Turned a quarter turn by a spindle, the cam of this door latch must reach behind a steel lip, draw the door shut and hold 53 N; 120 are needed a year, for dry use indoors. Depths count from the door's front face and radii from the spindle's axis: the lip's back is at 3.04 mm, its edge at radius 28.4 and the wall beyond it at 39.6. The back of the door's latch dish is at 5.5 mm, and a 0.61 mm spring plate must fit between it and the cam, whose rear a clip holds at 12.7 mm. The spindle ends in two prongs, 17.7 mm over the corners and 13.8 mm over the flats, split by a 3.6 mm channel with a 7 mm bore; with the latch shut, the channel points at the lip.

The cam slides on a painted lip without grease, which suits nylon. A mould would not pay at this number, so it is milled from cast PA6.

The hub is 33 mm across and 6 mm thick, leaving 1.2 mm to the dish for the spring plate. Two windows let the prongs through; the web left between them, 3.45 mm wide with a 6.4 mm boss, lies in the channel and takes the torque. The windows' corners have 1.5 mm radii for the cutter.

A 16 mm wide arm ends at radius 37.5, 2.1 mm short of the wall. Its nose rises to the lip's back, with a 30° ramp over the last 2 mm to draw in a door that stands off. The flat on top reaches 5.6 mm past the lip's edge. At the windows, 53 N x 26.5 mm on 15.2 x 6 mm of hub gives about 15 MPa.

The part in build123d (millimetres):

```python
"""Latch cam: its rear is on z = 0, 12.7 mm behind the door's front face, and +z points to that face."""

from math import radians, tan
from build123d import *

T = 1.52
DISH_H = 4
BARREL_FLATS = 13.8
BARREL_BORE = 7
CHANNEL = 3.6
HUB_D, HUB_H, HUB_GAP, HUB_FILLET = 33, 6, 1.2, 7
CAM_H = HUB_H + HUB_GAP + DISH_H
ARM_L, ARM_W, RAMP_H, RAMP = 29.5, 16, 2, 30
KEY_W, KEY_BOSS = CHANNEL - 0.15, BARREL_BORE - 0.6
WINDOWS, WINDOW_R = (18, BARREL_FLATS + 0.4), 1.5
UP, DOWN = (Align.CENTER, Align.CENTER, Align.MIN), (Align.CENTER, Align.CENTER, Align.MAX)
CUT = Mode.SUBTRACT


def cam_outline():
    with BuildSketch() as outline:
        Circle(HUB_D / 2)
        SlotCenterPoint((ARM_L / 2, 0), (ARM_L, 0), ARM_W)
        fillet(outline.vertices().filter_by_position(Axis.X, 0, HUB_D / 2), HUB_FILLET)
    return outline.sketch


def cam_windows():
    """Two windows for the barrel's prongs leave the centre tab."""
    with BuildSketch() as windows:
        Rectangle(*WINDOWS)
        Rectangle(WINDOWS[0], KEY_W, mode=CUT)
        Circle(KEY_BOSS / 2, mode=CUT)
        fillet(windows.vertices(), WINDOW_R)
    return windows.sketch


with BuildPart() as cam:
    extrude(cam_outline(), HUB_H)
    # The ramped nose draws the door onto the rim
    with Locations((ARM_L, 0)):
        Cylinder(ARM_W / 2, CAM_H - T - RAMP_H, align=UP)
    with Locations((ARM_L, 0, CAM_H - T)):
        Cone(ARM_W / 2, ARM_W / 2 - RAMP_H / tan(radians(RAMP)), RAMP_H, align=DOWN)
    extrude(cam_windows(), HUB_H, mode=CUT)

result = cam.part
```
